- One unit of removable ballast for levelling an underwater vehicle in a tank or on deck.
- It slides over two M8 studs, 110 mm apart, and is held by washers and nuts. Several stack on the same pair.
- At the tightest station it passes an opening 179 x 38 mm, with the studs near its middle.
- Usable stud length for the stack is 73 mm, which must hold at least 2.7 kg.
- Wanted step: about half a kilogram in air. Finer steps come from separate shims.
- It lies bare in sea water for years and is handled with gloves.
- The studs are in metallic contact with the vehicle's frame and its zinc anodes.
- 140 a year.

Stack height decides the material. In a bar 170 x 30 mm, 2.7 kg of stainless takes about 68 mm of stud; aluminium would need three times that. Lead is denser but soft under nuts that are undone often. I choose 316, which needs no coating to chip. By itself it would pit in sea water where the bars lie face to face; the zinc anodes protect it through the studs and nuts, so those contacts stay bare.

The bar is 170 x 30 x 12 mm, sawn from flat stock. Less its two holes that is 59.7 cm³, or 0.48 kg, the step asked for. In water it counts for about 0.42 kg.

The outline leaves at least 4 mm round it in the opening, enough to pass it in by hand. Two 9 mm holes, 110 mm apart, slide over the M8 studs without binding. The bar is symmetric, so it can't go on the wrong way round.

CAD program (CadQuery, mm):

```python
"""Trim weight."""

import cadquery as cq

TRIM_L = 170
TRIM_W = 30
TRIM_T = 12
TRIM_STUD_PITCH = 110
SIDES = (1, -1)  # towards either end of the bar
CLEARANCE = {3: 3.4, 4: 4.5, 5: 5.5, 6: 6.6, 8: 9, 10: 11, 12: 13.5}

result = (
    cq.Workplane("XY")
    .box(TRIM_W, TRIM_L, TRIM_T, centered=(True, False, True))
    .faces(">Z")
    .workplane(origin=(0, 0, TRIM_T / 2))
    .pushPoints([(0, (TRIM_L + side * TRIM_STUD_PITCH) / 2) for side in SIDES])
    .hole(CLEARANCE[8])
)
```
